The hub hangs centrally under a delta robot's base plate and holds the reducer that turns the tool. Origin: plate underside on the robot's axis; z up, x along one of three arms 120° apart.

The plate has a 96 mm bore and three M6 threads, 17 deep, at radius 58, 60° from the arms. The reducer enters from above. Its flange, 74 across and 4 thick, rests at z = −33; its nose below is 47 across, with the output face at z = −52. Four M3x12 screws pass the flange on a 67 circle, the first at 75°.

Three shoulder branches, 84 wide, present flat faces 52 mm from the axis, from z = 0 to −28. A swinging universal joint needs everything below z = −65.

Worst loads along the axis are 2.7 kN down and 1.9 kN up, with 18 N m about it. We build 120 a year.

Nearly every working surface here is round about one axis, so I turn the hub from 6061 bar and then mill the flats and drill. The plate spigot, reducer seat and 47 mm nose bore can be cut true to one another.

A 95.97 mm spigot centres it in the plate. Above the reducer's ledge the bore is 84 mm, 5 mm clear round the flange. The ledge is 22 mm deep. A pull downward presses the flange onto it, so the M3 screws only see the push upward and the torque.

Three flats at 51.5 mm leave 0.5 mm to the branches, which therefore locate on the plate alone. Between them the body keeps its full 67 mm radius for the M6 screws; 2.7 kN is 0.9 kN each. Their heads sit in deep counterbores 20 mm below the plate. The lower end tapers to 50 mm radius at z = −55.

CAD program (CadQuery, mm):

```python
"""Hub. Here the plate's underside is at z = 80, so every z is 80 more than in the text."""

import math
import cadquery as cq

AZIMUTHS = (300, 180, 60)
THIRDS = (0, 120, 240)
LOWER_Z = 80
WRIST_OUTPUT_Z = 28
WRIST_TURN = -135
WRIST_REDUCER = dict(nose=47, seat=19, circle=67, turns=(0, 90, 180, 270))
HUB_Z, HUB_R, HUB_FACE_R, HUB_CONE, HUB_FLAT, HUB_SPIGOT, HUB_ROOM = 25, 67, 50, 55, 52, 96, 84
HUB_SCREW_R, HUB_SCREW_Z = 58, 60
CLEAR = {3: 3.4, 4: 4.5, 5: 5.5, 6: 6.6, 8: 9}
SPOT = {3: 6.2, 4: 8, 5: 10, 6: 11, 8: 14.5}


def polar(r, turn):
    return r * math.cos(math.radians(turn)), r * math.sin(math.radians(turn))


HUB_SEAT = WRIST_OUTPUT_Z + WRIST_REDUCER["seat"]
HUB_OUTSIDE = [(HUB_SPIGOT / 2 - 0.515, LOWER_Z + 4), (HUB_SPIGOT / 2 - 0.015, LOWER_Z + 3.5), (HUB_SPIGOT / 2 - 0.015, LOWER_Z), (HUB_R, LOWER_Z), (HUB_R, HUB_CONE), (HUB_FACE_R, HUB_Z)]
HUB_BORE = [(HUB_ROOM / 2, LOWER_Z + 4), (HUB_ROOM / 2, HUB_SEAT), (WRIST_REDUCER["nose"] / 2 + 0.5, HUB_SEAT), (WRIST_REDUCER["nose"] / 2, HUB_SEAT - 0.5), (WRIST_REDUCER["nose"] / 2, HUB_Z)]

base = cq.Workplane("XY", origin=(0, 0, HUB_Z))
flats = base.polyline([polar(2 * HUB_FLAT - 1, 60 + t) for t in THIRDS]).close().extrude(LOWER_Z + 4 - HUB_Z)
branch_screws = [polar(HUB_SCREW_R, 60 + t) for t in THIRDS]
screws = [polar(WRIST_REDUCER["circle"] / 2, WRIST_TURN - AZIMUTHS[2] + t) for t in WRIST_REDUCER["turns"]]

hub = (
    cq.Workplane("XZ")
    .polyline(HUB_OUTSIDE + HUB_BORE[::-1])
    .close()
    .revolve(360, (0, 0, 0), (0, 1, 0))
    .intersect(flats)  # flats for the branches
    .cut(base.pushPoints(branch_screws).circle(SPOT[6] / 2).extrude(HUB_SCREW_Z - HUB_Z))
    .cut(base.pushPoints(branch_screws).circle(CLEAR[6] / 2).extrude(LOWER_Z - HUB_Z))
    .cut(base.pushPoints(screws).circle(3 / 2).extrude(HUB_SEAT - HUB_Z))
    .cut(base.pushPoints(screws).circle(CLEAR[3] / 2).extrude(12.5))  # lets the tap in from below
)

result = hub
```
